A small three-jaw gripper is driven by one double-acting piston. This part is the rear body round that piston, and it bolts to the robot. Depths run from the joint with the front body, angles from jaw 1.

- Front body: 45 mm outside; 27.9 mm spigot, 4.3 long, with an O-ring and a 0.8 mm chamfer round its end that lets the air in; three M3 threads on a 36 mm circle from 85°; 2 mm dowel at 65° on a 35 mm circle, 2.5 proud.
- Piston: 26.6 mm across, 7 long, X-ring seal 2.7 to 4.7 behind its front. It travels 8.7 mm back from the spigot and stops on this part.
- Robot flange: on a 35 mm circle, three M5 screws from behind or long M4 screws from the front, from 45°; 3 mm dowels at 5 and 185°.
- Air: up to 8 bar, by M5 fittings near 240° or through the flange.
- Two magnetic switches, 4 x 22 mm, within the outline at 120°.
- Yearly need: 1,000.

Spigot, piston and travel add up to 4.3 + 7 + 8.7 = 20 mm of depth. A 2 mm floor makes the part 22 mm long and sees about 28 MPa from the air at 8 bar.

It is 7075-T6, turned and bored from bar, hard anodised, then honed to 27 mm. That bore leaves 1.5 mm beside the M5 threads, and 1.3 mm at the hone's run-out. Their 4.2 mm core also lets the M4 screws through.

The spigot's seat is 28 mm, wider than the bore. The front air passage opens there and the rear one in the hone's run-out at the floor, so the piston's seal crosses neither. Both seat and bore begin with a 25° lead-in for the seals.

Each chamber has an M5 side port and an M3 base port, joined by a drilling. Two 4.2 mm C-slots hold the switches. The joint dowel enters a radial slot, so it sets only the angle while the spigot centres.

The part in build123d (millimetres):

```python
"""Cylinder."""

import math
from build123d import *

body_d = 45
body_r = body_d / 2
cylinder_l = 22
seam_chamfer = 0.1
rear_chamfer = 0.5
lead_in = 0.3
thread_chamfer = 0.15
jaw_angles = (0, 120, 240)
pitch = {2: 0.4, 3: 0.5, 4: 0.7, 5: 0.8}  # ISO metric coarse
ream_stock = 0.1
ream_run_out = 0.6
bolt_r = 17.5
mount_angle = 45
mount_hole_d = 4.5
mount_thread_d = 5
mount_thread_depth = 10
mount_clear_depth = 11.5  # from the cylinder's joint face
locator_d = 3  # H7, for ISO 2338 dowels in the user's flange
locator_depth = 6
locator_angles = (5, 185)
switch_angle = jaw_angles[1]
switch_d = 4.2
switch_x = 17.6
switch_y = 2.5
switch_recess_w = 8.4
switch_rib_w = 1.4
switch_rib_x = 19.5
switch_chamfer = 0.3
seat_d = 28  # wider than the bore, so that the piston's seal passes the front air passage untouched
seat_depth = 5.2
housing_screw_r = 18
housing_screw_angle = 85
housing_hole_d = 3.4
housing_head_bore_d = 6
housing_head_depth = 3.4
dowel_angle = 65
dowel_depth = 3.5
dowel_slot_l, dowel_slot_w = 2.6, 2.05  # the spigot centres, the dowel only sets the angle
bore_d = 27  # H7, as honed after hard anodising
bore_depth = 20
mouth_lead_l = 0.9
bore_lead_angle = 25
bore_relief_d, bore_relief_w = 27.4, 1.8  # run-out for the hone; the rear air passage ends in it
port_face_d = 9
port_face_x = 22
port_thread_d = 5
port_thread_l = 4.5
port_core_d = 4.2
port_floor_x = 15.2
passage_d = 1.2
base_port_r = 16.2
base_port_d = 3
base_thread_l = 3.9
base_core_d = 2.5
base_overrun = 1  # of the base drilling, past the side port's axis
ports = {"close": (225, 5.3, 4.2, 225), "open": (255, 17.4, 18.85, 264)}
UP = (Align.CENTER, Align.CENTER, Align.MIN)
DOWN = (Align.CENTER, Align.CENTER, Align.MAX)


def polar(radius, angle):
    return radius * math.cos(math.radians(angle)), radius * math.sin(math.radians(angle))


def rim_x(y):
    """Where the body's outside lies at that distance beside a radial line."""
    return math.sqrt(body_r**2 - y**2)


def radial_plane(angle, x, z=0):
    """Looks outward at that angle, x from the axis; its X runs round the body and its Y along it."""
    return Plane(origin=(*polar(x, angle), z), x_dir=(*polar(1, angle + 90), 0), z_dir=(*polar(1, angle), 0))


def both_sides(half):
    """The whole outline of a shape that is symmetric about X."""
    return [(x, -y) for x, y in half] + half[::-1]


def drilled(d, depth, point=140):
    """A blind hole down from the origin, with the drill's point."""
    with BuildPart(mode=Mode.PRIVATE) as hole:
        with BuildSketch(Plane.XZ):
            Polygon((0, 0), (0, -depth - d / 2 / math.tan(math.radians(point / 2))), (d / 2, -depth), (d / 2, 0), align=None)
        revolve()
    return hole.part


def cylinder_outline():
    """Radius and height round the outside of the cylinder, from the joint to the base."""
    return [(body_r - seam_chamfer, 0), (body_r, -seam_chamfer), (body_r, rear_chamfer - cylinder_l), (body_r - rear_chamfer, -cylinder_l)]


def bore_outline(radius=bore_d / 2):
    """Radius and height down the spigot's seat and the bore; each begins with a lead-in for its seal."""
    seat_r, slope = seat_d / 2, math.tan(math.radians(bore_lead_angle))
    return [(seat_r + mouth_lead_l * slope, 0), (seat_r, -mouth_lead_l), (seat_r, -seat_depth), (radius, -seat_depth - (seat_r - radius) / slope), (radius, -bore_depth)]


def on_base(radius, angle):
    return Pos(*polar(radius, angle), -cylinder_l) * Rot(180, 0, 0)

with BuildPart() as cylinder:
    with BuildSketch(Plane.XZ):
        Polygon((0, -cylinder_l), *cylinder_outline()[::-1], *bore_outline(), (0, -bore_depth), align=None)
        with Locations((0, -bore_depth)):
            Rectangle(bore_relief_d / 2, bore_relief_w, align=(Align.MIN, Align.MIN), mode=Mode.SUBTRACT)
    revolve()

    # Two C-slots in a recess, with a low rib between them
    edge_x, edge_y = rim_x(switch_recess_w / 2) - switch_chamfer, switch_recess_w / 2
    with BuildSketch(Plane.XY.rotated((0, 0, switch_angle))):
        Polygon(*both_sides([(switch_rib_x, switch_rib_w / 2), (switch_x, switch_rib_w / 2), (switch_x, edge_y), (edge_x, edge_y), (edge_x + 2, edge_y + 2)]), align=None)
        with Locations((switch_x, switch_y), (switch_x, -switch_y)):
            Circle(switch_d / 2)
    extrude(amount=-cylinder_l, mode=Mode.SUBTRACT)

    # Mounting threads, dowel holes and the seats of the housing screws
    with Locations(*[on_base(bolt_r, mount_angle + a) for a in jaw_angles]):
        CounterSinkHole(mount_thread_d / 2, mount_thread_d / 2 + thread_chamfer, mount_thread_depth, 90)
        Hole((mount_thread_d - pitch[mount_thread_d]) / 2, cylinder_l)
    with Locations(*[on_base(bolt_r, a) for a in locator_angles]):
        CounterSinkHole(locator_d / 2, locator_d / 2 + lead_in, locator_depth, 90)
        add(drilled(locator_d - ream_stock, locator_depth + ream_run_out), mode=Mode.SUBTRACT)
    with Locations(*[on_base(housing_screw_r, housing_screw_angle + a) for a in jaw_angles]):
        CounterBoreHole(housing_hole_d / 2, housing_head_bore_d / 2, housing_head_depth, cylinder_l)

    # From the joint face: room for the mounting screws, and a radial slot for the dowel
    with PolarLocations(bolt_r, 3, mount_angle):
        add(drilled(mount_hole_d, mount_clear_depth), mode=Mode.SUBTRACT)
    with BuildSketch():
        with PolarLocations(bolt_r, 1, dowel_angle):
            SlotOverall(dowel_slot_l, dowel_slot_w)
    extrude(amount=-dowel_depth, mode=Mode.SUBTRACT)
    mouth = cylinder.edges(Select.LAST).group_by(Axis.Z)[-1]
    chamfer(mouth, lead_in)

    # Each chamber has a side port and a base port, and one passage into the bore
    for angle, port_depth, passage_depth, base_angle in ports.values():
        with Locations(radial_plane(angle, port_face_x, -port_depth)):
            Cylinder(port_face_d / 2, 3, align=UP, mode=Mode.SUBTRACT)
            Cylinder(port_thread_d / 2, port_thread_l, align=DOWN, mode=Mode.SUBTRACT)
            Cylinder(port_core_d / 2, port_face_x - port_floor_x, align=DOWN, mode=Mode.SUBTRACT)
        with Locations(radial_plane(angle, port_face_x, -passage_depth)):
            Cylinder(passage_d / 2, port_face_x - bore_d / 2 + 1, align=DOWN, mode=Mode.SUBTRACT)
        with Locations(on_base(base_port_r, base_angle)):
            Cylinder(base_port_d / 2, base_thread_l, align=DOWN, mode=Mode.SUBTRACT)
            add(drilled(base_core_d, cylinder_l - port_depth + base_overrun), mode=Mode.SUBTRACT)

result = cylinder.part
```
